- Back of a compressor's sound cabinet, cooling-air inlet and seat of the mains inlet. Removed with a tool for service.
- Datum: x from the machine's middle, y backward from its centre plane, z from the floor.
- Tray rim: outer face y 267.3, z 610 to 640; M5 nuts at x -475, -188.5, 98, z 628.
- Side sheets: inner faces x -533.8 and 156.8. Their M5 screws: left y 255, z 910 and 1,242; right y 233, z 830 and 1,242.
- Roof: underside z 1,358.8; M5 screws at x -360 and 110, y 255.5.
- Mains inlet: body 120 x 50 centred at x 51, z 677; M5 screws at x -20 and 122, z 653 and 701. Earth stud M6 at x 120, z 760.
- Acoustic pad inside: 480 x 340, centred at x -205, z 1,155.
- Air: about 0.13 m³/s (estimate). Fingers must stay out.
- 1,500 a year.

This sheet has to let air in, keep noise in and fingers out, and hold its neighbours' screws. It is DC01, 1.21 thick, punched, folded on three sides and powder-coated. Nuts and earth point are masked, because paint there would break the earth connection.

- **Air inlet.** A hundred slots of 60 x 6 open 0.036 m², so 0.13 m³/s enters at 3.6 m/s. At 6 high they keep a finger out. The field ends 9 below the acoustic pad, which stays whole.
- **Flanges.** They carry press-in nuts, so sides and roof are screwed on from outside. Left and top are 24 deep. The right one is 48, because its screws sit 35.5 in from the panel's face.
- **Lower edge.** The side flanges start 32 up and so clear the 30 mm tray rim, while the face runs on down over it to three screws.
- **Mains opening.** 121 x 51 leaves 0.5 round the inlet's body.

CAD program (CadQuery, mm):

```python
"""Rear panel.

The axes run as in the brief, but the origin lies at its x -535, y 268.5, z 610:
y = 0 is the panel's outer face and z = 0 its lower edge.
"""

import cadquery as cq

SCREW_CLEAR = 5.5  # ISO 273
NUT_HOLE = 6.4  # self-clinching nuts
EARTH_STUD_D = 6
DECK_X0 = -535
DECK_Z = 610
CAB_W = 693
CAB_H = 750
PANEL_T = 1.21
TRAY_RIM = 30
REAR_Y = 268.5
INNER_H = CAB_H - PANEL_T
SIDE_SCREW_Y, SIDE_SCREW_Z = 233, 1242
SUPPLY_X = 86
ENTRY_Z = 677
MAINS_BODY_D = 50
ISOLATOR_X = -70

BEND = 2 * PANEL_T  # a panel's outside bend radius

x0, x1 = PANEL_T, CAB_W - PANEL_T
supply_x, entry_z = SUPPLY_X - DECK_X0, ENTRY_Z - DECK_Z

# Back sheet with the top flange
rear = (
    cq.Workplane("YZ", origin=(x0 + BEND, 0, 0))
    .moveTo(0, 0)
    .lineTo(0, INNER_H - BEND)
    .tangentArcPoint((-BEND, BEND))
    .lineTo(-24, INNER_H)
    .lineTo(-24, INNER_H - PANEL_T)
    .lineTo(-BEND, INNER_H - PANEL_T)
    .tangentArcPoint((PANEL_T, -PANEL_T))
    .lineTo(-PANEL_T, 0)
    .close()
    .extrude(x1 - x0 - 2 * BEND)
)

# Side flanges
sides = (
    cq.Workplane("XY", origin=(0, 0, TRAY_RIM + 2))
    .moveTo(x1, -48)
    .lineTo(x1, -BEND)
    .tangentArcPoint((-BEND, BEND))
    .lineTo(x0 + BEND, 0)
    .tangentArcPoint((-BEND, -BEND))
    .lineTo(x0, -24)
    .lineTo(x0 + PANEL_T, -24)
    .lineTo(x0 + PANEL_T, -BEND)
    .tangentArcPoint((PANEL_T, PANEL_T))
    .lineTo(x1 - BEND, -PANEL_T)
    .tangentArcPoint((PANEL_T, -PANEL_T))
    .lineTo(x1 - PANEL_T, -48)
    .close()
    .extrude(INNER_H - BEND - TRAY_RIM - 2)
)
rear = rear.union(sides)

# Inlet vent
rear = rear.cut(
    cq.Workplane("XZ", origin=(466, 0, 249))
    .rarray(68, 12, 5, 20)
    .rect(60, 6)
    .extrude(2, both=True)
)

# Screws to the base tray
rear = rear.cut(
    cq.Workplane("XZ")
    .pushPoints([(x, 18) for x in (60, CAB_W / 2, CAB_W - 60)])
    .circle(SCREW_CLEAR / 2)
    .extrude(4, both=True)
)

# Clinch nuts: left side, right side, roof and mains inlet
rear = rear.cut(
    cq.Workplane("YZ", origin=(x0, 0, 0))
    .pushPoints([(255 - REAR_Y, z - DECK_Z) for z in (910, SIDE_SCREW_Z)])
    .circle(NUT_HOLE / 2)
    .extrude(4, both=True)
)
rear = rear.cut(
    cq.Workplane("YZ", origin=(x1, 0, 0))
    .pushPoints([(SIDE_SCREW_Y - REAR_Y, z - DECK_Z) for z in (830, SIDE_SCREW_Z)])
    .circle(NUT_HOLE / 2)
    .extrude(4, both=True)
)
rear = rear.cut(
    cq.Workplane("XY", origin=(0, 0, INNER_H))
    .pushPoints([(x - DECK_X0, -13) for x in (-360, 110)])
    .circle(NUT_HOLE / 2)
    .extrude(4, both=True)
)
rear = rear.cut(
    cq.Workplane("XZ")
    .pushPoints([(supply_x + x, entry_z + z) for x in (ISOLATOR_X - 36, 36) for z in (-24, 24)])
    .circle(NUT_HOLE / 2)
    .extrude(4, both=True)
)

# Earth stud
rear = rear.cut(
    cq.Workplane("XZ", origin=(120 - DECK_X0, 0, 760 - DECK_Z))
    .circle(EARTH_STUD_D / 2)
    .extrude(4, both=True)
)

# Opening for the mains inlet and isolator
rear = rear.cut(
    cq.Workplane("XZ", origin=(supply_x + ISOLATOR_X / 2, 0, entry_z))
    .rect(MAINS_BODY_D + 1 - ISOLATOR_X, MAINS_BODY_D + 1)
    .extrude(2, both=True)
)

result = rear
```
